- Where a cable crosses a moving elbow it rolls in a free bow. This piece holds the bow's fixed end in the forearm.
- Cable: round, 2.4 mm, running square to the pin named below. It must go in and out by hand at repairs, and must not be crushed.
- Mount: a fixed steel pin, 4 mm across. Along it there are at least 5.35 mm between a frame plate and a rubber ring.
- The bow's direction calls for a set angle about the pin, found at assembly.
- Load: only the cable's own spring, at every elbow movement.
- Yearly need: 200.

The cable should snap in, so I want a material that gives a little. PA12 does, and sintered from powder this small shape needs no tool at 200 a year.

The clip is a 5 mm high eye with an arm. Its bore is 4.2 mm, which lets it turn on the pin to the right angle before glue fixes it. The arm is 6 mm wide and carries a round seat of 2.4 mm, the cable's own size, so the cable is held without being squeezed. The mouth is 1.8 mm high: the cable presses in through it and doesn't fall out.

The seat's centre lies 4.8 mm from the pin's axis. That leaves 1.5 mm of nylon between the seat and the bore. The jaws are 1.3 mm thick at their thinnest, beside the seat.

CAD program (CadQuery, mm):

```python
"""Loom clip."""

import cadquery as cq

BUMPER_PIN = 4
LOOM_D = 2.4
LOOM_PINCH = 0.2
LOOM_CLIP_H = 5
LOOM_CLIP_R = 4.8

clip = (
    cq.Workplane("XY")
    .circle(BUMPER_PIN / 2 + 1.4)
    .extrude(LOOM_CLIP_H)
    .moveTo(0, LOOM_CLIP_R / 2 + 1.5)
    .rect(BUMPER_PIN + 2, LOOM_CLIP_R + 3)
    .extrude(LOOM_CLIP_H)
    .moveTo(0, 0)
    .circle(BUMPER_PIN / 2 + 0.1)
    .cutThruAll()
)

# the loom snaps in
loom = (
    cq.Workplane("YZ", origin=(0, LOOM_CLIP_R, LOOM_CLIP_H / 2))
    .circle(LOOM_D / 2)
    .extrude(BUMPER_PIN, both=True)
    .moveTo(2, 0)
    .rect(4, LOOM_D - 3 * LOOM_PINCH)
    .extrude(BUMPER_PIN, both=True)
)

result = clip.cut(loom)
```
